This part hangs under the tip of a jib arm, where the hoist's rope comes down. It holds a plastic wearing bush in place and shields it from knocks.

Heights are below the flat steel plate that it is fixed to; the rope's line is the axis.
- The plate has M5 threads at x = ±38, y = ±24.
- The bush has a flange 35.6 mm across and 3.9 mm thick, against the plate. Its body is 27.8 mm across and ends 32 mm below the plate.
- The rope may lean 20 degrees and then pushes the bush sideways with up to 530 N.
- The top turn of a coiled cable, 116 mm outside, lies 49 mm below the plate.

A fitter must be able to free the bush from below with one hex key. The part sits 2.1 m out on an arm that people swing by hand, so weight counts. It is in plain view. Quantity: 100 a year.

The bush wants a firm seat at the top and a guard round its lower end, so the part is an upturned cup, turned from 6061-T6 bar and painted. Aluminium keeps it light at the arm's end.

The top is a rim 108 mm across and 12 mm thick. Its 28 mm bore guides the bush, and a recess 36 mm wide and 4 mm deep takes the flange, which the plate then closes in. The bush needs no fastening of its own. Bore and recess are masked before painting: the bush has only 0.1 mm a side in the bore, and a coat of paint can fill that.

Below the rim, a skirt with a 70 mm bore reaches down another 34 mm. The part is 46 mm high, so the bush ends 14 mm inside it, and the coil stays clear by 3 mm.

Four 5.5 mm holes pass through the rim. The screws sit at a radius of 45 mm, in line with the skirt's wall, so 14 mm pockets are milled up through it. They break out at the side and let the key in from below. The coil's top turn, of 14 mm cable, hangs right under the screws, so the fitter pushes it aside by hand first.

CAD program (build123d, mm):

```python
"""Tip collar, the way up it hangs: z = 0 is the skirt's lower end, and the rim's top at z = 46 lies against the plate."""

from build123d import *

CLEAR = {3: 3.4, 4: 4.5, 5: 5.5, 6: 6.6, 8: 9, 10: 11, 12: 13.5, 16: 18, 20: 22}


def grid(x, y):
    return [(i * x, j * y) for i in (-1, 1) for j in (-1, 1)]


COLLAR_H, COLLAR_RIM, COLLAR_HOLES = 46, 12, grid(38, 24)
BUSH_D = 28
BUSH_FLANGE = 36
BUSH_FLANGE_T = 4
CUT = Mode.SUBTRACT
BELOW = (Align.CENTER, Align.CENTER, Align.MAX)


def section(*corners, blends=()):
    """The half section of a round piece from corners (r, z), or (r, z, chamfer); blends (r, z, radius) round some of them."""
    points = []
    for k, corner in enumerate(corners):
        here = Vector(corner[:2])
        beside = (corners[k - 1], corners[(k + 1) % len(corners)])
        points += [here + (Vector(other[:2]) - here).normalized() * corner[2] for other in beside] if len(corner) > 2 else [here]
    with BuildSketch(Plane.XZ) as sketch:
        Polygon(*points, align=None)
        for r, z, radius in blends:
            fillet(sketch.vertices().sort_by_distance((r, z))[0], radius)
    return sketch.sketch


def level(points, z):
    return [Pos(x, y, z) for x, y in points]


def drill(d, places, depth):
    with Locations(*places):
        Cylinder(d / 2, depth, align=BELOW, mode=CUT)


rim, seat = COLLAR_H - COLLAR_RIM, COLLAR_H - BUSH_FLANGE_T
with BuildPart() as part:
    revolve(section((35, 0, 1), (45, 0, 1.5), (50, rim), (54, rim, 1), (54, COLLAR_H, 2), (BUSH_FLANGE / 2, COLLAR_H, 0.5), (BUSH_FLANGE / 2, seat),
                    (BUSH_D / 2, seat, 0.5), (BUSH_D / 2, rim), (35, rim)), Axis.Z)
    drill(14, level(COLLAR_HOLES, rim), rim)
    drill(CLEAR[5], level(COLLAR_HOLES, COLLAR_H), COLLAR_RIM)

result = part.part
```
